- Outer link of a palletizing arm, between elbow and wrist.
- Datum: x from the elbow axis. A solid root, made to suit the section, is welded on at x = 75.
- Wrist unit below, axis at x = 1,050: an 80 mm spigot and ten M5 screws on a 100 mm circle, driven from inside the link. It bears on a pad that is welded under the link and milled to 4 mm.
- The wrist motor, 60 mm square, stands up through the link, with plugs reaching back to x = 992.
- A stop pin, 30 mm in diameter, is welded into the top at x = 125. In a crash it takes 23 kN sideways.
- An air valve, a socket and an air outlet hang in from the top on a plate centred at x = 804, and need a 48 × 76 mm opening. Two hoses and a cable leave below at x = 950.
- 785 N at the wrist; about 950 N m at x = 75.
- Sag matters. 200 a year.

Stiffness asks for steel, and lines running inside ask for a tube: S355, 130 × 60 × 10 mm. The payload and the link's own weight make 950 N m / 54 cm³ = 18 MPa where the tube begins. A crash bends it sideways with 23 kN × 0.125 m = 2.9 kN m, or 32 MPa, which the 130 mm width takes well.

Because the moment fades toward the wrist, the large openings can go there. The one over the motor is 126 × 98 mm, nearly the full flat width. It lets the motor and its plugs through, and a long key reaches all ten wrist screws on the tube's floor. Only about 60 N m is left at its inner edge.

The tube is sawn to 1,055 mm and ends 80 mm past the wrist axis. Openings are milled first. The wrist's seat is bored and its pad milled after the root, pin and pad are welded, so that both stay true to the elbow.

The model, in build123d:

```python
"""Forearm."""

import math
from typing import NamedTuple
from build123d import *

UP = (0, 0, 1)
DOWN = (0, 0, -1)
FORE = (1, 0, 0)
LEFT = (0, 1, 0)
HANGING = (Align.CENTER, Align.CENTER, Align.MAX)
PITCH = {3: 0.5, 4: 0.7, 5: 0.8, 6: 1, 8: 1.25, 10: 1.5, 12: 1.75, 16: 2, 20: 2.5}
CLEAR = {3: 3.4, 4: 4.5, 5: 5.5, 6: 6.6, 8: 9, 10: 11, 12: 13.5, 20: 22}
TAP_DRILL = {3: 2.5, 4: 3.3, 5: 4.2, 6: 5, 8: 6.8, 10: 8.5, 12: 10.2, 16: 14, 20: 17.5}
COUNTERBORE = {3: 6.5, 4: 8, 5: 10, 6: 11, 8: 14, 10: 17.5}
LEAD_IN = 0.5
DRILL_POINT = 0.3


class Holes(NamedTuple):
    """Holes of one kind: their mouths, the way the drill goes, and how they are finished."""
    points: list
    way: tuple
    d: float
    depth: float
    kind: str = "plain"
    blind: bool = False
    head: tuple = ()
    sink: float = 0
    pitch: float = 0


class Window(NamedTuple):
    """An opening with round corners; its length lies along `along`."""
    centre: tuple
    way: tuple
    length: float
    width: float
    radius: float
    depth: float
    along: tuple = FORE


def clearance(points, way, size, depth, counterbore=0, sunk=False):
    return Holes(points, way, CLEAR[size], depth, head=(COUNTERBORE[size], counterbore) if counterbore else (), sink=2.25 * size * sunk)


def tapped(points, way, size, depth, blind=False, pitch=0):
    return Holes(points, way, size, depth, "tap", blind, pitch=pitch or PITCH[size])


def bore(centre, way, d, depth):
    return Window(centre, way, d, d, d / 2, depth, LEFT if way[0] else FORE)


def polar(r, angle):
    return r * math.cos(math.radians(angle)), r * math.sin(math.radians(angle))


def circle(d, count, first=0):
    return [polar(d / 2, first + 360 * k / count) for k in range(count)]


def corners(x, y, centre=(0, 0)):
    return [(centre[0] + i * x, centre[1] + j * y) for i in (1, -1) for j in (1, -1)]


def level(z, points):
    return [(x, y, z) for x, y in points]


def fourfold(*spots):
    """Holes given as (bolt circle, angle), mirrored about both axes."""
    return [p for d, angle in spots for p in corners(*polar(d / 2, angle))]


UPPER_ARM = 950
FOREARM = 1050
FOREARM_EARTH_Y = -28
ARM_W = 130
ARM_H = 60
ARM_R = 15
ARM_WALL = 10
ARM_ROOM = ARM_H - 2 * ARM_WALL
ELBOW_ROOT = (-75, 75)
FORE_ENDS = (ELBOW_ROOT[1], 1130)
SEAT_PAD_T = 4
CLAMP_X = (-76, 700)
FORE_PLUG_X = 158
CABLE_HOLE = (506, 45)
SERVICE_X = 804
SERVICE_WINDOW = (48, 76)
SERVICE_SCREWS = corners(25, 45)
WRIST_COVER_SCREWS = [(973, 44), (973, -44)]
WRIST_WINDOW = (982, 1108, 98)
RING_BOSS = (70, 41)
STOP_RADIUS = 125
STOP_PIN = (30, 44)
ADAPTER_T = 10
ADAPTER_BOSS = (80, ADAPTER_T + SEAT_PAD_T + ARM_WALL + 1)
WAVE_CIRCLE = 100
WAVE_SCREWS, ADAPTER_SCREWS = circle(WAVE_CIRCLE, 6), fourfold((WAVE_CIRCLE, 30))
HOSE_HOLES, HOSE_HOLE = [(950, 40), (950, -40), (950, 0)], 12
UPPER_EARTH_TAP, FORE_EARTH_TAP = (tapped([(*p, -ARM_H)], UP, 5, ARM_WALL) for p in ((CABLE_HOLE[0], 0), (SERVICE_X, FOREARM_EARTH_Y)))
CLAMP_HOLES = [clearance([(x, 0, -ARM_H)], UP, 5, ARM_WALL) for x in CLAMP_X]
RING_SEAT, ADAPTER_SEAT = (bore((x, 0, -ARM_H), UP, d, ARM_WALL) for x, d in ((UPPER_ARM, RING_BOSS[0]), (FOREARM, ADAPTER_BOSS[0])))
FORE_HOLES = [
    clearance([(FOREARM + x, y, -ARM_H) for x, y in ADAPTER_SCREWS + WAVE_SCREWS], UP, 5, ARM_WALL),
    FORE_EARTH_TAP, CLAMP_HOLES[1],
    tapped([(FORE_PLUG_X, 0, 0)], DOWN, 6, ARM_WALL),
    tapped(level(0, [(SERVICE_X + x, y) for x, y in SERVICE_SCREWS] + WRIST_COVER_SCREWS), DOWN, 4, ARM_WALL),
    Holes(level(-ARM_H, HOSE_HOLES), UP, HOSE_HOLE, ARM_WALL)]
FORE_WINDOWS = [
    Window((SERVICE_X, 0, 0), DOWN, *SERVICE_WINDOW, 6, ARM_WALL),
    Window((sum(WRIST_WINDOW[:2]) / 2, 0, 0), DOWN, WRIST_WINDOW[1] - WRIST_WINDOW[0], WRIST_WINDOW[2], 6, ARM_WALL),
    bore((STOP_RADIUS, 0, 0), DOWN, STOP_PIN[0] + 0.4, ARM_WALL)]


def facing(origin, z, x=None):
    return Location(Plane(origin, x_dir=x, z_dir=z))


def cut_holes(*kinds):
    for holes in kinds:
        with Locations(*[facing(p, -Vector(holes.way)) for p in holes.points]):
            Cylinder(holes.d / 2, holes.depth, align=HANGING, mode=Mode.SUBTRACT)
            if holes.blind and holes.kind != "ream":
                d, depth = (TAP_DRILL[holes.d], holes.depth + 2 * PITCH[holes.d]) if holes.kind == "tap" else (holes.d, holes.depth)
                Cylinder(d / 2, depth, align=HANGING, mode=Mode.SUBTRACT)
                with Locations((0, 0, -depth)):
                    Cone(0, d / 2, DRILL_POINT * d, align=HANGING, mode=Mode.SUBTRACT)
            if holes.head:
                Cylinder(holes.head[0] / 2, holes.head[1], align=HANGING, mode=Mode.SUBTRACT)
            if holes.sink:
                Cone(holes.d / 2, holes.sink / 2, (holes.sink - holes.d) / 2, align=HANGING, mode=Mode.SUBTRACT)


def rounded(length, width, radius):
    if 2 * radius < min(length, width):
        return RectangleRounded(length, width, radius)
    return Circle(radius) if length == width else SlotOverall(length, width)


def cut_windows(*windows):
    for w in windows:
        with BuildSketch(Plane(w.centre, x_dir=w.along, z_dir=w.way)) as opening:
            rounded(w.length, w.width, w.radius)
        extrude(opening.sketch, w.depth, dir=w.way, mode=Mode.SUBTRACT)


def cut_lead_ins(*seats, below=0, size=LEAD_IN):
    """Chamfers the mouths of round seats, which may lie below the face that they are measured from."""
    cut_holes(*[Holes([seat.centre], seat.way, seat.width, below + size, sink=seat.width + 2 * (below + size)) for seat in seats])


def arm_section(ends, radius, hollow):
    with BuildSketch(Plane.YZ.offset(ends[0])) as section:
        with Locations((0, -ARM_H / 2)):
            RectangleRounded(ARM_W, ARM_H, radius)
            if hollow:
                RectangleRounded(ARM_W - 2 * ARM_WALL, ARM_ROOM, radius - ARM_WALL, mode=Mode.SUBTRACT)
    extrude(section.sketch, ends[1] - ends[0], dir=FORE)


with BuildPart() as piece:
    arm_section(FORE_ENDS, ARM_R, hollow=True)
    cut_windows(ADAPTER_SEAT, *FORE_WINDOWS)
    cut_lead_ins(ADAPTER_SEAT)
    cut_holes(*FORE_HOLES)

result = piece.part
```
